This part is the foot of a pole-mounted robot bird, and everything above hangs on it. Take the underside of the bird's 6 mm base plate as zero.

The plate is fixed down onto it by three M6 x 16 countersunk screws on a 9.5 mm radius, 120 degrees apart. Below, it drops into a 29 mm bore whose top face is 51 mm across and lies 11 mm down; the bore is free for 40 mm. It has to be the 1 1/8 inch stand size, 28.5 mm. An M10 screw presses on it 22 mm below zero to hold the heading. An M6 keeper screw, 38 mm below zero, must stop it lifting out while leaving it free to turn. The keeper's tip stands 12 mm from the axis.

Storm load: 90 N sideways, 206 mm above zero. Outdoors. 60 a year.

Everything but the three threads is round, so it is turned from 6061-T6 bar and then drilled and tapped.

The collar is 38 mm across and 11 mm high. It rests on the socket's face and widens the footing under the plate. Tipping about its edge, 90 N x 206 mm over 27.2 mm is about 680 N if a single M6 screw took it all. The threads are 13 mm deep, for the 10 mm of screw that comes through the plate.

The shank is 38 mm long and ends 2 mm before the bore does, with a 1 mm chamfer to find the hole. The keeper runs in a groove 8 mm wide and 22 mm in diameter, with 1 mm of play all round its tip. That groove is the weakest section. The storm bends the shank most at the bore's mouth, by 90 x 217 = 19,530 N mm, and less further down; even all of that on the groove would be 19,530 / 1,045 = 19 MPa. The clamp screw lands on full diameter above it.

CAD program (CadQuery, mm):

```python
"""Spigot."""

import cadquery as cq

COLLAR_D, COLLAR_H = 38, 11
SPIGOT_D, SPIGOT_L = 28.5, 38  # 1 1/8 inch stand spigot
GROOVE_D, GROOVE_W, SPIGOT_SCREW_R, SPIGOT_TAP = 22, 8, 9.5, 13
KEEPER_DOWN = 27


def turned(profile):
    """A solid turned about z from its profile (radius, z)."""
    return cq.Workplane("XZ").polyline(profile).close().revolve(360, (0, 0, 0), (0, 1, 0))


r, end, groove = SPIGOT_D / 2, -COLLAR_H - SPIGOT_L, -COLLAR_H - KEEPER_DOWN
spigot = (
    turned([(0, 0), (COLLAR_D / 2, 0), (COLLAR_D / 2, -COLLAR_H), (r, -COLLAR_H), (r, groove + GROOVE_W / 2), (GROOVE_D / 2, groove + GROOVE_W / 2),
            (GROOVE_D / 2, groove - GROOVE_W / 2), (r, groove - GROOVE_W / 2), (r, end + 1), (r - 1, end), (0, end)])
    .faces(">Z")
    .workplane(origin=(0, 0, 0))
    .polarArray(SPIGOT_SCREW_R, 0, 360, 3)
    .hole(6, SPIGOT_TAP)
)

result = spigot
```
